Just below a bent right knee, a band ties the calf to two 9 mm boards, one on each side of the leg. Positions are from the middle of the calf, which is 120 mm deep and 116 mm wide there.

- Inner board: its face is about 68 mm from the middle. The board slants: it nears the leg by about 8° toward the front and by about 7° toward the foot. Going back from its front edge, 40 mm ahead of the middle, come 13 mm of wood, a 6 mm slot, a 13 mm bar and a 4 mm slot. The slots are 64 mm long, and all edges are rounded 1.5 mm.
- Outer board: its face is 63 mm from the middle. A separate sewn loop holds the band to its rear edge, 24 mm behind the middle.
- The leg pushes on the band with 323 N, forward or backward.
- The wearer closes and opens it by hand at the rear of the leg. A hook tab is sewn to the loose end.
- It must not stretch. Two a year.

Skin pressure decides the width. At 55 mm the 323 N spreads over 55 × 116 mm, about 0.05 MPa, and the band still has 4.5 mm to spare at each end of a 64 mm slot. I use 1.5 mm loop-faced webbing that does not stretch, cut to length, with the loop face outward so that hooks can hold anywhere on it.

One end is permanent. It goes round the front web of the inner board and is sewn under the band over a 40 mm lap. From there the band lies on the calf nearly all round and comes back up through the same slot; two layers of 1.5 mm pass easily in 6 mm. It then wraps the bar, goes down the second slot and runs back to the rear of the leg. The wrap's friction takes part of the tension before it reaches the hooks.

The last 12 mm are for the seam to the hook tab. The front span is made to measure, and the tail draws the leg into it.

CAD program (FreeCAD, mm):

```python
"""Calf band, as worn: x forward, y toward the inner board (INNER_STAY), z up the shin.
The origin is on the outer face of the outer board (SPINE), midway between its edges; the middle of the calf is at (-5, 72)."""

import FreeCAD as App
import Part
from FreeCAD import Vector
from math import asin, atan2, cos, hypot, pi, sin

SHIN_LEAN = 36  # from upright
STAY_AT, STAY_SPLAY, STAY_TOE_IN = Vector(-15, 159, -35), 10.5, 2  # the stay's corner, on the inner side of the right knee
STAY = App.Placement(STAY_AT, App.Rotation(Vector(1, 0, 0), -STAY_SPLAY) * App.Rotation(Vector(0, 0, 1), -STAY_TOE_IN))
SPINE = 60, 1 / 120  # width and taper
INNER_STAY = 58, 1 / 50
PLY, EDGE_R = 9, 1.5
SLOT, SHARED_SLOT = 4, 6  # for one tape, and for both ends of a strap
BAND_WIDTH, BAND_SLOT, BAND_WEB, BAND_LAP = 55, 64, 13, 40  # white loop-faced webbing that does not stretch
KEEPER_WEB = 10  # sewn onto a band on both sides of the spine's web, so that the spine cannot walk round the leg
WEB, WEB_GAP = 1.5, 0.15  # thickness of all tapes, and the pile between two layers
LAYER, BEND = WEB + WEB_GAP, EDGE_R + WEB / 2
TAB_SEAM = 12  # a strap's end is sewn over this much of its hook tab
STRAP_PLAY, SLACK_R = 0.1, 10  # off the wood; the radius of a bend that no edge shapes
ALONG, GIRTH_X, GIRTH_Y, GIRTH_R, GIRTH_HALF = -114, -5, 72, 60, 58  # the calf
FRONT, REAR = 1, -1


def station(along):
    """The plane square to the shin so far from the knee (shin -): x forward, z up the leg."""
    lean = App.Rotation(Vector(0, 1, 0), SHIN_LEAN)
    return App.Placement(lean.multVec(Vector(0, 0, along)), lean)


def half_width(member, along):
    width, taper = member
    return width / 2 - taper * abs(along)


def on_stay(along, x, y, z):
    """A point at a station of the inner stay, as seen from the band's plane."""
    point = STAY.multVec(station(along).multVec(Vector(x, y, z)))
    return station(ALONG).inverse().multVec(point)


def crossing():
    """How far along its own arm the inner stay meets the band."""
    here, further = (on_stay(ALONG + step, 0, -PLY / 2, 0).z for step in (0, 1))
    return round(ALONG - here / (further - here))


def edge_at(high):
    """Along the band, from the stay's centre line to its edge: at the most (high > 0) or at the least, within so much of the band's middle."""
    return half_width(INNER_STAY, crossing()) + high * INNER_STAY[1]


def walls():
    """From the stay's centre line toward an edge: the outer and inner wall of the slot behind the web, and of the second slot behind the bar."""
    outer = edge_at(-BAND_WIDTH / 2) - BAND_WEB
    inner = outer - SHARED_SLOT
    return outer, inner, inner - BAND_WEB, inner - BAND_WEB - SLOT


# A run is a straight (r = 0) or an arc of a strap's middle layer: x, y, heading, length, r

def ahead(run, far):
    """What is left of a run after so far."""
    x, y, heading, length, r = run
    if not r:
        return x + far * cos(heading), y + far * sin(heading), heading, length - far, r
    turned = heading + far / r
    return x + r * (sin(turned) - sin(heading)), y - r * (cos(turned) - cos(heading)), turned, length - far, r


def after(run, length, r=0):
    """The run that goes on from its end."""
    return (*ahead(run, run[3])[:3], length, r)


def before(run, length, r=0):
    """The run that leads up to its start."""
    return ahead((*run[:3], 0, r), -length)


def tangent(a, b):
    (x0, y0, r0), (x1, y1, r1) = a, b
    far = hypot(x1 - x0, y1 - y0)
    skew = asin((r1 - r0) / far)
    heading = atan2(y1 - y0, x1 - x0) - skew
    return x0 + r0 * sin(heading), y0 - r0 * cos(heading), heading, far * cos(skew), 0


def taut(pulleys, first_lap, last_lap):
    """The runs from so far round the first pulley to so far round the last."""
    straights = [tangent(a, b) for a, b in zip(pulleys, pulleys[1:])]
    runs = [before(straights[0], first_lap, pulleys[0][2]), straights[0]]
    for straight, (_, _, r) in zip(straights[1:], pulleys[1:]):
        runs += [after(runs[-1], (straight[2] - runs[-1][2]) * r % (2 * pi * abs(r)), r), straight]
    return [*runs, after(runs[-1], last_lap, pulleys[-1][2])]


def beside(run, gap):
    """The run that lies so far to its left."""
    x, y, heading, length, r = run
    x, y = x - gap * sin(heading), y + gap * cos(heading)
    return (x, y, heading, length * (1 - gap / r), r - gap) if r else (x, y, heading, length, r)


def leg_pulley(side, turn, layer=0):
    """The front or rear of the leg, under so many layers of tape."""
    return GIRTH_X + side * (GIRTH_R - GIRTH_HALF), GIRTH_Y, turn * (GIRTH_HALF + WEB / 2 + layer * LAYER)


def round_wood(start, end, turn):
    """Three pulleys round the wood between two walls: up the first from the leg side, out on the outer face, and over the second.
    Where the wood slants to the leg, the tape twists to lie flat on it; here it stays square and takes in the slant"""
    half, inset, way = BAND_WIDTH / 2, EDGE_R - STRAP_PLAY, 1 if end > start else -1
    centres = [on_stay(crossing(), x, -y, z)
               for x in (start + way * inset, end - way * inset) for y in (inset, PLY - inset) for z in (-half, half)]
    first, *_, second = sorted(c.x for c in centres)[::way]
    inner, *_, outer = sorted(c.y for c in centres)
    return [(first, inner, turn * BEND), (first, outer, turn * BEND), (second, outer, turn * BEND)]


def round_web(turn):
    return round_wood(walls()[0], edge_at(BAND_SLOT / 2), turn)


def round_bar(turn):
    """Up the shared slot, over the bar, down the second slot and out under the wood again."""
    _, inner, bar, back = walls()
    return [*round_wood(inner, bar, turn), round_wood(back, back - SLOT, -turn)[0]]


def under_keeper(turn):
    """The pulley at which a keeper holds its band up to the spine."""
    return REAR * (half_width(SPINE, ALONG) - KEEPER_WEB / 2), PLY + LAYER + WEB / 2 + SLACK_R, turn * SLACK_R


def lie():
    """The band's runs: from its end at the web, which is a lap sewn under itself, round the leg to the tail at the bar. The tail ends on its hook tab, two layers up."""
    turn = -FRONT
    first = [leg_pulley(FRONT, -turn, -1), *round_web(turn)]
    hoop = [leg_pulley(FRONT, turn), under_keeper(turn), leg_pulley(REAR, turn)]
    return taut([*first, *hoop, *round_bar(-turn), leg_pulley(REAR, -turn, 2)], BAND_LAP, TAB_SEAM)


def ribbon(runs, width, thickness=WEB):
    def point(run):
        return Vector(run[0], run[1], -width / 2)

    def side(gap):
        edges = []
        for run in (beside(run, gap) for run in runs):
            start, middle, end = (point(ahead(run, run[3] * share)) for share in (0, 0.5, 1))
            curve = Part.Arc(start, middle, end) if run[4] else Part.LineSegment(start, end)
            edges.append(curve.toShape())
        return edges

    def across(tip):
        return Part.LineSegment(point(beside(tip, thickness / 2)), point(beside(tip, -thickness / 2))).toShape()

    left, right = side(thickness / 2), side(-thickness / 2)
    outline = Part.Wire([*left, across(after(runs[-1], 0)), *right[::-1], across(runs[0])])
    return Part.Face(outline).extrude(Vector(0, 0, width))


result = ribbon(lie(), BAND_WIDTH)
Part.show(result)
```
